The free end of a ball screw turns at up to 1,800 rpm inside a hollow rod that does not turn but slides over it at 600 mm/s. A guide on the screw's end must keep it from whipping. The end is a 25 mm journal with a shoulder at one side, where the 40 mm screw is chamfered to 36 mm, and a groove for a standard 25 mm retaining ring, which starts 20.1 mm from the shoulder. The rod's steel bore is 50 mm H8 and closed beyond the screw, so air must get past the guide as the rod moves. Only the screw's sideways wobble loads it, and a trace of grease may reach it. We need 72 a year.

The guide rubs on the rod's bore at π × 0.0495 × 30 = 4.7 m/s, with little load and little grease. Acetal bears that against honed steel and cannot score it.

It is a plain ring turned from rod: 49.5 mm outside, which leaves 0.5 mm in the bore, so it touches only when the screw wanders. Its own bore is 25.1 mm, and its 20 mm length fills the journal up to the retaining ring with 0.1 mm to spare. All four edges have 1 mm chamfers, which lead it into the rod.

The rod's bore displaces 1,963 mm² × 600 mm/s = 1.2 litres a second. Four 4 mm holes on a 20.5 mm radius pass that at about 23 m/s even without the gap round the ring, so little pressure builds up.

CAD program (CadQuery, mm):

```python
"""Tip guide."""

import cadquery as cq

SCREW_END_D = 25
ROD_BORE = 50
GUIDE_L = 20


def ring(d, bore, length, edge=0.5):
    """A plain ring with its four edges broken."""
    return (
        cq.Workplane("XY")
        .circle(d / 2)
        .circle(bore / 2)
        .extrude(length)
        .faces("<Z or >Z")
        .edges()
        .chamfer(edge)
    )


guide = (
    ring(ROD_BORE - 0.5, SCREW_END_D + 0.1, GUIDE_L, 1)
    .faces(">Z")
    .workplane(origin=(0, 0, GUIDE_L))
    .polarArray(20.5, 0, 360, 4)
    .hole(4)  # air passes as the rod moves
)

result = guide
```
